Six air lines cross between a robot's wrist plate and its tool at up to 10 bar, and each needs a seal round its 10 mm passage that stays on the wrist side and closes against a plain flat face on the tool. Taking the wrist block's face as zero, the seat is 20 mm across and 2.5 mm deep, widens to 21.6 mm in its lowest 1.3 mm, and faces a tool block that stops 0.2 mm away. The seal must stay seated through 300,000 dockings at -35 to 80 °C and go in from the front by hand; 1,800 are needed a year.

The seal has to close a 0.2 mm gap and not leave with the tool. It is compression moulded in NBR, soft enough for its foot to be pushed through the 20 mm mouth. The compound must be a low-nitrile grade, because common NBR grows too stiff at about -30 °C, short of the -35 °C asked. The foot is 21.6 mm across and 1.3 mm high, so it snaps into the undercut and holds without glue.

A bead round the 10 mm bore stands 0.8 mm out of the block. Docking squeezes it by 0.6 mm, which is 18% of the 3.3 mm height. Its crest is only 1 mm wide, to concentrate the contact.

Rubber needs somewhere to go when it is squeezed. The rim outside the bead therefore lies 0.3 mm below the block face. That leaves a space 0.5 mm high between 15 and 20 mm diameter, about 69 mm³, for the 33 mm³ that the bead displaces (0.85 mm² x 39 mm). The mould parts at the top of the foot, which keeps flash off the bead.

The part in CadQuery (millimetres):

```python
"""Air seal."""

import cadquery as cq

BEAD_H = 0.8
BEAD_SUNK = 0.3
SEAL_FOOT, SEAL_FOOT_H = 0.8, 1.3  # a port seal's foot snaps into an undercut of its seat
AIR_BORE, AIR_SEAT = 10, (20, 2.5)  # seat: diameter, depth


def turned(profile):
    """A solid of revolution about z, from (diameter, z) corners."""
    return (
        cq.Workplane("XZ")
        .polyline([(d / 2, z) for d, z in profile])
        .close()
        .revolve(360, (0, 0), (0, 1))
    )


seat_d, seat_depth = AIR_SEAT
bore = AIR_BORE

foot = seat_d + 2 * SEAL_FOOT
instep = SEAL_FOOT_H - seat_depth
sunk = -BEAD_SUNK

result = turned([
    (bore, -seat_depth),
    (foot, -seat_depth),
    (foot, instep),
    (seat_d, instep),
    (seat_d, sunk),
    (bore + 5, sunk),
    (bore + 3.5, BEAD_H),
    (bore + 1.5, BEAD_H),
    (bore, sunk),
])
```
